An upright outlet strip has an aluminium housing, and this piece closes its lower end. A column of outlet modules also stands on it. Depths are from the housing's front face, widths from its centreline, in mm.

What it meets:
- Housing end 62 wide and 44.4 deep, corners of radius 1. Inside, 46.4 is free between the side ribs.
- Screw ports for ST2.9 countersunk screws (head 5.5) at ±26.4, 7 and 34 deep.
- From 40 deep to the back runs a channel in which a bracket slides out past the end; it must stay open.
- An insulating film, 0.5 thick, lies in a slot between 36.8 and 38 deep and reaches down to the housing's end.
- The lowest module's plate is 3.8 deep, 45.8 wide down to 1.8 deep and 50 wide behind that, and starts 2 above the housing's end.

The column weighs up to 15 N. Live parts are inside, so the material must not feed a flame. Indoors, -5 to 45 °C; 20,000 a year.

The job is a flat lid with a ledge. It is injection moulded in PC-ABS V0, which insulates and puts itself out.

The plate is 2.5 mm thick and 62 wide, but only 40 deep, so the bracket's channel stays open behind it. Four 3.2 mm holes are countersunk to 5.5 mm, the width of the heads. That is too small: an ST2.9 head has a straight edge above its 90° cone, which would run out to 6.3, so it stands up to (6.3 - 5.5) / 2 = 0.4 proud. The countersinks must be opened to 6.3 before the cap is made; the heads then sit flush.

A rim 2 mm high and 1.5 thick stands on the inner side. Its height sets the column's starting point. It is 45.8 wide, which leaves 0.3 a side between the housing's ribs, so it also centres the cap. It starts at the front face, so the lowest plate rests on its front wall and no gap shows below it. At the back it ends at 36.8, clear of the film.

The rim is a hollow ring rather than a solid block, to keep the walls even and avoid sink marks. Its inner root has a 0.5 mm radius. So has its outer root at the back, which reaches 37.3 at the plate and leaves 0.7 of the slot there for the 0.5 film.

The model, in CadQuery:

```python
"""Bottom cap. The stack of modules stands on its rim.

Drawn upside down: the outer face is z = 0 and the rim points to -z. y is the depth from the housing's front.
"""

import cadquery as cq

ROOT_R = 0.5
WIDTH = 62
CORNER = 1
MOUTH = 46.4
BACK = 40
BACK_T = 2
PORT_X = 26.4
PORT_YS = (7, 34)
LINER_SLOT = 1.2
CAP_T = 2.5
CAP_RIM = 2
CAP_RIM_L = BACK - BACK_T - LINER_SLOT
CAP_SCREW_HEAD = 5.5
FACE_W = MOUTH - 0.6
THIN = 1.5
CLEAR_D = 3.2


def roots(z, y_min, y_max, within=FACE_W / 2):
    """The edges on a floor at z, where walls grow from it."""
    return cq.selectors.BoxSelector((-within, y_min, z - 0.01), (within, y_max, z + 0.01))


rim_y = 0

plate = (
    cq.Workplane("XY", origin=(0, BACK / 2, 0))
    .rect(WIDTH, BACK)
    .extrude(-CAP_T)
    .edges("|Z")
    .fillet(CORNER)
    .faces(">Z")
    .edges()
    .chamfer(0.3)
)

rim_plane = cq.Workplane("XY", origin=(0, (rim_y + CAP_RIM_L) / 2, -CAP_T))
inside = (
    rim_plane.rect(FACE_W - 2 * THIN, CAP_RIM_L - rim_y - 2 * THIN)
    .extrude(-CAP_RIM)
    .edges("|Z")
    .fillet(1)
)
rim = rim_plane.rect(FACE_W, CAP_RIM_L - rim_y).extrude(-CAP_RIM).cut(inside)

part = (
    plate.union(rim)
    .edges(roots(-CAP_T, rim_y + 1, BACK - 1, FACE_W / 2 - 1))
    .fillet(ROOT_R)
)

result = (
    part.copyWorkplane(cq.Workplane("XY"))
    .pushPoints([(s * PORT_X, y) for s in (-1, 1) for y in PORT_YS])
    .cskHole(CLEAR_D, CAP_SCREW_HEAD, 90)
)
```
